Soft 1 mm solder wire leaves two feed wheels at up to 100 mm/s and must reach a plastic liner without buckling or catching. This guide bridges the gap. Heights are from the lower face of its holding block, upward.
- Block: 8 mm bore, 0 to 6; an M3 lock screw comes in from the side at 3.
- Wheel housing: 5 mm hole from 22 to 29.
- Wheels: up to 12.6 mm across, axes at 36.5, 6.25 mm to each side of the wire.
- Liner: 2 mm outside, 1.2 mm bore, with a 3.6 mm flare, its mouth coned from 2.3 mm down to the bore, at height −10.7. A fitting threaded M6 × 1 clamps it there; the fitting's top is at −4.5.
- The guide must not turn while that fitting is tightened.
- 500 a year.

Wire rubs through here all day, so the guide is acetal, which slides well and turns cleanly from rod.

The nose tapers to 2.4 mm and ends at 32.2, 4.3 mm below the wheels' axes. That leaves little wire unsupported, and the tip still clears the larger wheel by about 0.3 mm.

A 0.2 mm chamfer leads the wire into a 1.4 mm bore, which opens to 2.3 mm at height 16.2. Past the chamfer it only widens on the wire's way down, and the liner's mouth is as wide, so there is no edge to catch, and drilling from both ends keeps the narrow hole to 16 mm.

The 10 mm flange sets the height under the block. A waist, 7 mm across, takes the lock screw, which then can't raise a burr on the fitted diameter. Two flats, 7 mm across, lie above the block for a spanner. The lower end is threaded M6 × 1 for the fitting.

The model, in CadQuery:

```python
"""Outlet guide."""

import cadquery as cq

SLIP = 0.04
PILOT_L = 1.5
WHEEL_Y = 36.5
CASSETTE_Y = (22, 52)
FRAME_CHANNEL = 15
GUIDE_D, GUIDE_WAIST_D, GUIDE_FLANGE_D, GUIDE_FLANGE_T, GUIDE_NECK = 8, 7, 10, 3, (6.5, 9)
GUIDE_WAIST, GUIDE_HOLE_D, GUIDE_BORE, GUIDE_BORE_L = (1.25, 4.75), 1.4, 2.3, 26.9
GUIDE_NOSE_D, GUIDE_NOSE_Y, GUIDE_THREAD, GUIDE_TAIL = 5, 32.2, 6, -10.7
GUIDE_FLATS, GUIDE_FLATS_SPAN = 7, (11, 17)  # a spanner holds the guide here while the fitting is tightened


def turned(*steps):
    """A body of revolution about z through (diameter, z) steps."""
    points = [(0, steps[0][1]), *[(d / 2, z) for d, z in steps], (0, steps[-1][1])]
    return cq.Workplane("XZ").polyline(points).close().revolve(360, (0, 0), (0, 1))


d, nose, root = GUIDE_D - SLIP, GUIDE_NOSE_D - 0.2, GUIDE_THREAD - 1.4
flange = -GUIDE_FLANGE_T
body = turned(
    (root, GUIDE_TAIL), (root, GUIDE_TAIL + PILOT_L), (GUIDE_THREAD, GUIDE_TAIL + PILOT_L + 0.7), (GUIDE_THREAD, flange),
    (GUIDE_FLANGE_D, flange), (GUIDE_FLANGE_D, 0), (d, 0),
    *[step for a, b in (GUIDE_WAIST, GUIDE_NECK) for step in ((d, a), (GUIDE_WAIST_D, a), (GUIDE_WAIST_D, b), (d, b))],
    (d, CASSETTE_Y[0] - 0.5), (nose, CASSETTE_Y[0] - 0.5), (nose, WHEEL_Y - FRAME_CHANNEL / 2), (2.4, GUIDE_NOSE_Y),
)
body = body.faces("<Z").workplane().hole(GUIDE_BORE, GUIDE_BORE_L)
body = body.faces(">Z").workplane().cskHole(GUIDE_HOLE_D, GUIDE_HOLE_D + 2 * 0.2, 90)

flats = (
    cq.Workplane("XY", origin=(0, 0, GUIDE_FLATS_SPAN[0]))
    .pushPoints([(-GUIDE_FLATS, 0), (GUIDE_FLATS, 0)])
    .rect(GUIDE_FLATS, GUIDE_D)
    .extrude(GUIDE_FLATS_SPAN[1] - GUIDE_FLATS_SPAN[0])
)

result = body.cut(flats)
```
